- Holds a dial indicator with which the setter fine-sets the angle of a grinder's workhead near zero.
- It stands on the cross slide, whose flat iron top is 31 mm thick. Datums: this top, and the workhead's upright front face at zero.
- The plunger must meet that face squarely, 128 mm left of the swivel axis. From there the face only turns away from the block.
- Indicator: 0.01 mm divisions, a round body of 54 mm, and the plunger at its back. An 8 mm stem points down and projects 16 mm from the body.
- The stem's centreline lies 30 mm in front of the workhead's face. The body reaches from 15 mm before that line to 8 mm behind it.
- The indicator comes out by hand, without tools. The block's own screws must be reachable with it in place.
- Only the plunger's light spring loads it. Coolant splash.
- Make 20 a year.

At 128 mm from the swivel axis, one division of 0.01 mm is 0.01/128 rad, or 0.0045 degrees. The holder must not shift by that much, so I make it one solid block, 66 x 32 x 30 mm, screwed flat to the slide.

The stem drops into an 8 mm hole and is gripped by an M5 thumb screw from the left. To hold it over 15 mm of its length, the block has to rise round the dial's body. A round cradle of 56 mm makes room for this, with 1 mm of air about the 54 mm body, so only the stem locates the indicator. Nothing stops the stem in its hole: let go, it sinks 1 mm until the body rests in the cradle, so the setter holds the dial up by that much while tightening the thumb screw. The dial's axis is 45 mm above the slide.

Two M6 screws stand 25 mm to either side, just behind the dial's body. A key reaches them from above with the indicator in place, and their heads are sunk. The block ends 8 mm short of the workhead.

C45 is milled and blackened. The cradle is a single bore, and 20 a year are cut from bar.

CAD program (CadQuery, mm):

```python
"""Indicator block.

z = 0 is the slide's top. The workhead's face at zero lies at y = 26,
and the stem's centreline at x = 0, y = -4.
"""

import cadquery as cq

CLEARANCE = {3: 3.4, 4: 4.5, 5: 5.5, 6: 6.6, 8: 9, 10: 11, 12: 13.5}
COUNTERBORE = {3: 6.5, 4: 8, 5: 10, 6: 11, 8: 15, 10: 18, 12: 20}

INDICATOR_Z = 45
INDICATOR_CRADLE = 56
INDICATOR_SCREWS = [(-25, 9.5), (25, 9.5)]
THUMB_SCREW = (-4, -4, 12)

cradle = (
    cq.Workplane("XZ", origin=(0, 18, INDICATOR_Z))
    .circle(INDICATOR_CRADLE / 2)
    .extrude(32)
)
thumb_hole = (
    cq.Workplane("YZ", origin=THUMB_SCREW)
    .workplane(offset=2)
    .circle(5 / 2)
    .extrude(-32)
)

holder = (
    cq.Workplane("XY")
    .box(66, 32, 30, centered=(True, True, False))
    .translate((0, 2, 0))
    .edges("|Z")
    .fillet(3)
    .cut(cradle)
    .copyWorkplane(cq.Workplane("XY", origin=(0, 0, 30)))
    .pushPoints([(0, THUMB_SCREW[1])])
    .hole(8)
    .cut(thumb_hole)
    .copyWorkplane(cq.Workplane("XY", origin=(0, 0, 30)))
    .pushPoints(INDICATOR_SCREWS)
    .cboreHole(CLEARANCE[6], COUNTERBORE[6], 10)
)

result = holder
```
